A 16 mm pivot pin in a vehicle's suspension must neither turn nor slide out, yet come free quickly for service. Where it leaves the face of its 12 mm thick, 36 mm wide lug, the pin has a flat-bottomed slot cut across its upper side, 4.4 mm wide with its floor 4.8 mm above the pin's axis, and the slot reaches 0.2 mm into the lug; two M5 threads in the lug lie 15 mm above the axis and 9 mm to each side, and the chassis is 50 mm above the axis. Friction tries to turn the pin with about 2 N m as the suspension rocks, near the floor, and 300 keepers are used a year.

A flat plate lying in the slot stops both movements. I cut it from 4 mm S235 by laser, so it has 0.4 mm of total play along the pin.

Its lower edge is straight and lies 5 mm above the pin's axis, 0.2 mm off the slot's floor. If the pin turns, the ends of that floor meet the edge about 6.2 mm from the middle. Two newton metres there is some 320 N, which is little for two M5 screws.

The plate is 34 × 20 mm, just inside the lug's width, with 3 mm corners and two 5.5 mm holes. Taking out two screws frees the pin. Tumbling takes off the laser's burrs so the edge enters the slot, and zinc protects it near the floor.

CAD program (FreeCAD, mm):

```python
"""Pin keeper."""

import FreeCAD as App
import Part
from FreeCAD import Vector

CLEAR = {3: 3.4, 4: 4.5, 5: 5.5, 6: 6.6, 8: 9}
KEEPER = (34, 20)
KEEPER_T = 4
KEEPER_EDGE = 5
KEEPER_SCREWS = 18
KEEPER_HOLES = [(s * KEEPER_SCREWS / 2, KEEPER_EDGE + KEEPER[1] / 2) for s in (-1, 1)]


def holes(shape, points, diameter, depth):
    drills = [Part.makeCylinder(diameter / 2, depth + 2, Vector(x, y, -1)) for x, y in points]
    return shape.cut(drills)


keeper = Part.makeBox(*KEEPER, KEEPER_T, Vector(-KEEPER[0] / 2, KEEPER_EDGE, 0))
corners = [e for e in keeper.Edges if e.BoundBox.ZLength > KEEPER_T / 2]
keeper = keeper.makeFillet(3, corners)
keeper = holes(keeper, KEEPER_HOLES, CLEAR[5], KEEPER_T)

result = keeper
Part.show(result)
```
